Where a chip conveyor enters a machine tool, its casing is narrower than the tunnel's mouth, which is 640 mm wide and 265 high above a sill, and a frame round the casing must close the gaps at the sides against chips and splashing coolant. Measured from the sill, on which the casing's underside rests, the casing's side walls have outer faces 593 apart; hoods of 2 mm sheet, 597 wide and 191 high outside, end against the frame's front and back. The frame has to slide into the mouth with the conveyor, and 200 are needed a year.

Without a frame, 21.5 would stay open on each side of the hoods. The collar is 635 wide, which cuts that to 2.5 a side and still lets it slide into the mouth.

It is a U that opens downward, laser-cut in one piece from 5 mm S235 and welded to walls and hoods. The opening is 593 wide and 189 high. That fits the side walls' outer faces and lies flush with the inside of the hoods, so no edge stands in the way of the chips. The hoods' ends butt fully against its faces, and 19 of collar stands out round them for the welds.

The legs are 21 wide and end level with the casing's underside, at the sill. The top is at 210, with its corners cut by 9. This leaves 55 open above the collar, so it shields the sides but not the upper part of the mouth.

The part in OpenSCAD (millimetres):

```openscad
// Collar.

$fn = 96;

SHEET = 2;
WIDTH = 597;
HEIGHT = 191;
SIDE_Y = WIDTH / 2 - SHEET;  // outer face of a side plate
COLLAR_T = 5;
COLLAR_H = 210;
COLLAR_CORNER = 9;
INFEED_W = 635;

eps = 0.01;

module face() {
    difference() {
        polygon([
            [-INFEED_W / 2, 0],
            [INFEED_W / 2, 0],
            [INFEED_W / 2, COLLAR_H - COLLAR_CORNER],
            [INFEED_W / 2 - COLLAR_CORNER, COLLAR_H],
            [-INFEED_W / 2 + COLLAR_CORNER, COLLAR_H],
            [-INFEED_W / 2, COLLAR_H - COLLAR_CORNER]
        ]);
        translate([-SIDE_Y, -eps])
            square([2 * SIDE_Y, HEIGHT - SHEET + eps]);
    }
}

module collar() {
    rotate([90, 0, 90])
        linear_extrude(height = COLLAR_T)
            face();
}

collar();
```
